A small rocking latch lies in two open seats under a module's nose. I need the piece that keeps it from dropping out.

Take the middle of the latch's axis, on the face that the seats open to, as datum. The latch's trunnions are 1.3 in diameter and 7.6 long overall, and they touch that face from above. The seats are 1.45 wide and reach 3.9 to either side. Two studs of 1.4 diameter stand down from the face, 4.7 left and right of the datum; their ends can be headed over.

Your room is a pocket 12.2 along the axis and, clear of the moving latch, 4.4 across it. It is 0.55 deep, including whatever fastens the piece. When someone tugs at the locked module, the trunnions push down with up to 15 N between them. The work is indoors, at 0 to 70 °C, and we build 50,000 modules a year with one each.

With 0.55 of depth shared between the plate and the stud heads, the plate gets 0.3 and leaves 0.25 for the heads. It is a flat blank of stainless spring steel 301, pierced, blanked and tumbled.

It measures 12 x 2.8 with 0.5 corners, which spans both seats and overlaps their 1.45 width by 0.67 on each edge. Two 1.45 holes drop over the studs with 0.05 of play. The metal left round them is at least 0.57 wide, nearly twice the thickness, so the holes pierce cleanly.

The trunnions' ends press 0.9 inside the studs. With 7.5 N on each side the bending stress is 7.5 x 0.9 / (2.8 x 0.3²/6) = 160 MPa, far below what spring strip stands. Nothing is bent, so either face may go up.

The part in FreeCAD (millimetres):

```python
"""Latch cover. Origin in the middle of its lower face, 0.3 below the datum on the seats' face."""

import FreeCAD as App
import Part
from FreeCAD import Vector

KEEPER_W = 12
KEEPER_L = 2.8
KEEPER_T = 0.3
KEEPER_R = 0.5
STUD_X = 4.7
STUD_HOLE = 1.45

plate = Part.makeBox(KEEPER_W, KEEPER_L, KEEPER_T, Vector(-KEEPER_W / 2, -KEEPER_L / 2, 0))
upright = [
    e for e in plate.Edges
    if abs(e.Vertexes[0].Z - e.Vertexes[1].Z) > KEEPER_T / 2
]
plate = plate.makeFillet(KEEPER_R, upright)

holes = [
    Part.makeCylinder(STUD_HOLE / 2, KEEPER_T + 2, Vector(x, 0, -1))
    for x in (-STUD_X, STUD_X)
]

result = plate.cut(holes)
Part.show(result)
```
